- Holds the tops of a forklift's two mast uprights at their distance.
- Datum: x forward from the load axle, y from the truck's middle, z from the floor.
- Uprights: flat outer faces at y = ±320, from x = −105 to 14, ending at z = 2,062.
- The carriage is lowered in from above and later rises between the uprights; its side plates reach back to x = −88. The hoisting chains reach back to x = −112.
- Room: ahead of x = −300, where a post stands, and not above the uprights.
- Load: with the pallet 100 mm off the middle, a roller pushes one upright outwards with 3.3 kN at x = −45, and the other upright holds against it.
- 200 a year.

A straight bar between the uprights would block the carriage, so the tie has to go round behind it. It is a U, open to the front, whose legs lie on the uprights' outer faces and overlap them by 100 mm for the welds. Its back stands at x = −170 to −155, 43 mm clear of the chains.

That detour turns the push into bending: 3.3 kN × 117 mm = 0.39 kN m. On a section 72 mm high and 15 mm thick this gives about 143 MPa, comfortable for S355. With 10 mm plate it would be some 320 MPa, almost yield.

Strength isn't all, though, for the tie has to hold a distance. By itself a plain U would open by about 7 mm at the rollers under this push, while the carriage is shimmed to 0.3 mm of side play. Most of that would come from the back, so the back has a rib: a flat bar 570 mm long and 10 mm thick, welded along the middle of its rear face after folding and standing out 60 mm, to x = −230, which leaves 70 mm to the post's room. That brings the opening down to about 1.5 mm. Most of what is left comes from the bends, which the rib doesn't reach and where the 143 MPa remain. It is still more than the side play, but it comes only with this push and springs back after it.

One laser-cut strip with two bends needs no corner welds. The inside radius of 35 mm is more than twice the thickness, which a cold-forming grade of S355 should fold without cracking.

The model, in CadQuery:

```python
"""Top tie. x and y are the brief's; z = 0 is the tie's lower edge, 1,984 mm above the floor."""

import cadquery as cq

MAST_Y = 320
TOP_TIE_X = (-170, -5)
TOP_TIE_H = 72
TOP_TIE_T = 15
TOP_TIE_RIB = (60, 570, 10)  # how far it stands out, its length between the bends, and its thickness


def block(back, half, radius):
    """A block from the back to the tie's open ends, with its two back corners rounded."""
    return (
        cq.Workplane("XY", origin=(back, 0, 0))
        .box(TOP_TIE_X[1] - back, 2 * half, TOP_TIE_H, centered=(False, True, False))
        .edges("|Z and <X")
        .fillet(radius)
    )


half = MAST_Y + TOP_TIE_T
tie = block(TOP_TIE_X[0], half, 35 + TOP_TIE_T).cut(block(TOP_TIE_X[0] + TOP_TIE_T, MAST_Y, 35))

rib = cq.Workplane("XY", origin=(TOP_TIE_X[0] - TOP_TIE_RIB[0], 0, TOP_TIE_H / 2)).box(
    *TOP_TIE_RIB, centered=(False, True, True)
)  # keeps the back from bending

result = tie.union(rib)
```
